- A target that shows two inductive sensors where a gripper's piston stands.
- Datum: centre of its foot on the moving crossbar; y toward the sensors, z up. It moves 4.4 mm down from the shut position.
- Crossbar: level groove 4.35 mm wide, 0.6 deep, with an M2.5 thread on the datum's axis.
- It passes through a window 8.4 wide and 9.2 high in a wall from y 0.7 to 7.2. The window is centred 2.2 mm below the datum in the shut position.
- Sensors: 6 mm wide, at x ±6, faces at y 17.7. Their sensing centres lie at z +1.8 and z -6.2. Gap 0.5 mm. Each slides along z in its holder and is clamped where it is set.
- One sensor is on for the last 0.3 mm at shut, the other for the last 0.3 mm at open, and neither between.
- A housing flange begins at z 3.1.
- It carries no load but its own inertia.

C45 is magnetic, which an inductive sensor reads best, and it mills easily from flat bar. A T does the job: a narrow post through the window, and a bar in front of both sensors.

The thickness follows from the switching points. The sensing centres are 8.0 mm apart in height and the stroke is 4.4 mm. A height of 4.2 mm gives 4.4 + 4.2 - 8.0 = 0.6 mm of overlap, so 0.3 mm at each end. The same 4.2 mm sits in the 4.35 mm groove, which keeps the bar level to within 1.7 degrees: 0.15 mm of play over the post's 5 mm. That is up to 0.18 mm at a sensor's centre, too much of the 0.3 mm to leave to chance, so the cam's screw is tightened first and each sensor is then set to the cam as it stands.

The bar is 18 mm long, so it covers the full width of both sensors, and 2.5 mm thick. The post is 5 mm wide, with R2.2 where it meets the bar.

A 2.6 mm hole runs the whole length for one long M2.5 screw, whose head fits between the sensors. It is drilled in a jig, and the cam is blackened.

The part in FreeCAD (millimetres):

```python
"""Control cam. Its bar passes both switches. Origin: the foot of its post, on the screw's axis."""

import FreeCAD as App
import Part
from FreeCAD import Vector

HOUSING = 40
BAR_W = 11.75  # the crossbar's width along y; the cam's foot sits in a groove in its side
CAM_T, CAM_POST_W, CAM_L, CAM_BAR, CAM_ROOT_R, CAM_CORNER_R = 4.2, 5, 18, 2.5, 2.2, 0.5
CAM_KEY_DEPTH = 0.6
CAM_HOLE = 2.6
SWITCH_GAP = 0.5
SWITCH_STAND_OFF = 3  # three ranges of free air between a sensing face and the flange
SWITCH_Y = HOUSING / 2 + SWITCH_STAND_OFF
CAM_FOOT_Y = BAR_W / 2 - CAM_KEY_DEPTH
CAM_FACE_Y = SWITCH_Y - SWITCH_GAP

under_bar = CAM_FACE_Y - CAM_FOOT_Y - CAM_BAR

post = Part.makeBox(CAM_POST_W, under_bar, CAM_T, Vector(-CAM_POST_W / 2, 0, -CAM_T / 2))
bar = Part.makeBox(CAM_L, CAM_BAR, CAM_T, Vector(-CAM_L / 2, under_bar, -CAM_T / 2))
corners = [e for e in bar.Edges if abs(e.CenterOfMass.z) < 1e-4]
bar = bar.makeFillet(CAM_CORNER_R, corners)

cam = post.fuse(bar).removeSplitter()
roots = [
    e for e in cam.Edges
    if abs(abs(e.CenterOfMass.x) - CAM_POST_W / 2) < 1e-4
    and abs(e.CenterOfMass.y - under_bar) < 1e-4
    and abs(e.CenterOfMass.z) < 1e-4
]
cam = cam.makeFillet(CAM_ROOT_R, roots)

hole = Part.makeCylinder(CAM_HOLE / 2, under_bar + CAM_BAR + 2, Vector(0, -1, 0), Vector(0, 1, 0))

result = cam.cut(hole)
Part.show(result)
```
